- In the shoulders and upper arms of a robot, pairs of ball bearings 30 × 42 × 7 sit in a bore against a lip. This part keeps them from coming back out.
- Datum: the bore's axis and the floor of the pocket above it. The outer rings end flush with that floor.
- The pocket is 55 mm across, so its floor is a ring from 42 to 55 mm that can be drilled and tapped 6 mm deep.
- The bearings' outer rings are solid from 38.4 mm outward; shields and inner rings must stay free.
- In two of the four places a pinion turns 2 mm above the floor. It covers one side of the pocket, within 8 mm of a point 24.4 mm off the axis.
- In the other two, the shoulders, a circlip on the 30 mm shaft lies against the inner ring and turns with it, from the floor's level to 1.5 mm above. It is 38.6 mm across its lugs, and at least 40 mm while it is spread over the shaft.
- Axial load: up to 42 N, the weight of an arm of about 4 kg with its payload of 0.3 kg.
- Needed: 80 a year.

The pinion leaves 2 mm of height and the load is only 42 N, so a flat ring of 1.52 mm aluminium does the job, with 0.48 mm left under the teeth. It is laser-cut complete, with no second operation.

The bore is 39.2 mm. The ring thus overlaps the nearer outer ring by 1.4 mm all round and stays clear of the shields. The outside is 54.4 mm and drops into the 55 mm pocket with 0.3 mm of play; the bore behind centres the bearings, so this ring needn't. In the shoulders, though, it must itself be centred round the circlip before its screws are tightened: it has 0.3 mm beside the lugs, and the screw holes let it shift by 0.2 mm. There it goes in after the circlip, which can't pass the 39.2 mm bore while it is spread.

Three 3.4 mm holes on a 48 mm circle take M3 button screws into the middle of the floor. They stand 120° apart, and the pinion runs between two of them. A countersunk head would need more thickness than this sheet has.

CAD program (CadQuery, mm):

```python
"""Retainer."""

import math
import cadquery as cq

CLEAR = {2: 2.4, 2.5: 2.9, 3: 3.4, 4: 4.5, 5: 5.5, 8: 9}


def around(diameter, count, start=0.0):
    return [(diameter / 2 * math.cos(a), diameter / 2 * math.sin(a)) for a in (math.radians(start + 360 * k / count) for k in range(count))]


LIP_BORE = 39
POCKET_D, RETAINER_CIRCLE, RETAINER_T = 55, 48, 1.52

retainer = (
    cq.Workplane("XY")
    .circle(POCKET_D / 2 - 0.3)
    .circle(LIP_BORE / 2 + 0.1)
    .extrude(RETAINER_T)
    .cut(
        cq.Workplane("XY")
        .pushPoints(around(RETAINER_CIRCLE, 3))
        .circle(CLEAR[3] / 2)
        .extrude(RETAINER_T)
    )
)

result = retainer
```
